- Carries twelve tool forks round a vertical axis, above a clear underside.
- Datum: the axis and the disc's top face.
- Hub, on top: 90 mm face, spigot 39.96 mm across and 5 long, six M6 threads on a 65 mm circle, 14 deep. The shaft's end screw reaches 12 mm below the datum face.
- Forks, every 30 degrees: one pair of M6 threads in the fork at radius 117.5, 22 mm apart; one pair of plain holes for M6 at radius 108, 18 apart.
- A home target, an M5 screw, stands on top at radius 65.
- Tool holders begin at a radius of 140 mm.
- Loads: 1.5 kg a fork at radius 180; up to 10 N m of tilt when one side is full. A servo starts and stops the disc at every change.
- Yearly number: 500.

Every gram far from the axis must be started and stopped, yet the forks need solid metal at the rim. So the disc is 250 mm across and 15 thick, with a recess 200 across and 7.5 deep underneath. The recess saves 0.6 kg. It also hides the hub's M6 heads, which are 6 high, and the end screw stays 3 mm inside the underside.

All 48 fork holes lie in the full-thickness rim. The outer pairs are 6.6 mm clearance holes with 3.7 mm of metal outside them; the inner pairs are M6 threads. The other holes are for the hub's screws and the M5 target. A small dimple between two stations serves as a witness mark.

The blank is laser-cut from 6061-T6 plate and turned on both sides. The 40 mm centre bore and all holes are then finished in one set-up on the mill, because each station's place is measured from that bore.

CAD program (OpenSCAD, mm):

```openscad
// Tool disc. z = 0 is its underside and z points up; the datum face, on top, is at z = 15.

$fn = 96;
eps = 0.01;

EDGE = 0.5;  // chamfer of turned edges and bores
CLEARANCE_6 = 6.6;
DISC_D = 250;
DISC_T = 15;
DISC_RECESS_D = 200;  // lightens the underside and takes the screw heads
DISC_RECESS_H = 7.5;
STATIONS = 12;
FORK_OUTER = 117.5;  // two clearance holes for each tool fork
FORK_OUTER_GAP = 22;
FORK_INNER = 108;  // and two M6
FORK_INNER_GAP = 18;
MARK_D = 3;  // witness dimple between two stations
MARK_R = 117;
MARK_ANGLE = -107;
TARGET_R = 65;
TARGET_ANGLE = -165;
HUB_SPIGOT_D = 40;
HUB_CIRCLE = 65;
HUB_SCREWS = 6;

module polar(r, angle) {
    rotate([0, 0, angle]) translate([r, 0, 0]) children();
}

module circle_of(d, count) {
    for (k = [0 : count - 1]) polar(d / 2, 360 * k / count) children();
}

// Two holes at each station, gap apart across its radius.
module pairs(radius, gap) {
    for (k = [0 : STATIONS - 1], side = [-1, 1])
        rotate([0, 0, 360 * k / STATIONS])
            translate([radius, side * gap / 2, 0]) children();
}

// The closed half section of the disc, with a chamfer on every square outer corner.
module half_section() {
    outer = DISC_D / 2;
    recess = DISC_RECESS_D / 2;
    spigot = HUB_SPIGOT_D / 2;
    polygon([
        [recess + EDGE, 0],
        [outer - EDGE, 0],
        [outer, EDGE],
        [outer, DISC_T - EDGE],
        [outer - EDGE, DISC_T],
        [spigot + EDGE, DISC_T],
        [spigot, DISC_T - EDGE],
        [spigot, DISC_RECESS_H + EDGE],
        [spigot + EDGE, DISC_RECESS_H],
        [recess, DISC_RECESS_H],
        [recess, EDGE]
    ]);
}

module drilled(d) {
    translate([0, 0, -eps]) cylinder(d = d, h = DISC_T + 2 * eps);
}

module disc() {
    difference() {
        rotate_extrude($fn = 360) half_section();
        pairs(FORK_OUTER, FORK_OUTER_GAP) drilled(CLEARANCE_6);
        circle_of(HUB_CIRCLE, HUB_SCREWS) drilled(CLEARANCE_6);
        pairs(FORK_INNER, FORK_INNER_GAP) drilled(6);
        polar(TARGET_R, TARGET_ANGLE) drilled(5);
        polar(MARK_R, MARK_ANGLE)
            translate([0, 0, DISC_T - MARK_D / 2])
                cylinder(r1 = 0, r2 = MARK_D / 2 + eps, h = MARK_D / 2 + eps);
    }
}

disc();
```
